Six a year of this cross-piece close the front and rear of a rover's deck frame. It joins the ends of two 20 x 20 mm slotted side rails whose axes lie 206 mm to either side of the centreline and whose cores are tapped M5; on its top, level with theirs, rest the edge of a 2 mm deck and the foam seal above it, which presses with less than 10 N, and the front one also carries a light strip 400 mm long and 10 mm wide beside the deck's edge. The screws must not stand out, and a 3 mm hex key must still reach them from outside.

The load is slight, so the joint decides the form. The same 20 mm slotted profile as the side rails brings the tops level and lets each M5 button head slide along the inner slot, behind its lips, until it faces a side rail's core. No bracket is needed and no head stands out.

The key still has to get to that head. A 4.2 mm hole right across the rail at x = ±206 mm lets a 3 mm hex key through from outside, and is too small to weaken the piece noticeably.

The rail is 432 mm long, so its ends finish flush with the side rails' outer faces. The deck covers about half of the 20 mm top, and the other half takes the 10 mm light strip. Sawing 6063-T6 profile and drilling two holes is all the work there is; the ends need no thread.

The model, in CadQuery:

```python
"""End rail."""

import cadquery as cq

RAIL, RAIL_R, SLOT, LIP, SLOT_W, SLOT_SHOULDER, SLOT_DEEP, CORE = 20, 1.5, 6.2, 1.6, 11, 3.3, 6.1, 4.2
RAIL_X = 206
SIDES = (-1, 1)

SLOT_SIDE = [(SLOT / 2, RAIL / 2), (SLOT / 2, RAIL / 2 - LIP), (SLOT_W / 2, RAIL / 2 - LIP), (SLOT_W / 2, RAIL / 2 - SLOT_SHOULDER), (SLOT_W / 2 - SLOT_DEEP + SLOT_SHOULDER, RAIL / 2 - SLOT_DEEP)]
SLOT_OUTLINE = SLOT_SIDE + [(-a, b) for a, b in SLOT_SIDE[::-1]]

start, end = -RAIL_X - RAIL / 2, RAIL_X + RAIL / 2

rail = (
    cq.Workplane("XY")
    .box(end - start, RAIL, RAIL)
    .edges("|X")
    .fillet(RAIL_R)
    .faces(">X")
    .workplane()
    .hole(CORE)
)

slot = cq.Workplane("YZ", origin=(start, 0, 0)).polyline(SLOT_OUTLINE).close().extrude(end - start)
for i in range(4):
    rail = rail.cut(slot.rotate((0, 0, 0), (1, 0, 0), 90 * i))

holes = (
    cq.Workplane("XZ")
    .pushPoints([(s * RAIL_X, 0) for s in SIDES])
    .circle(CORE / 2)
    .extrude(RAIL / 2, both=True)
)

result = rail.cut(holes)
```
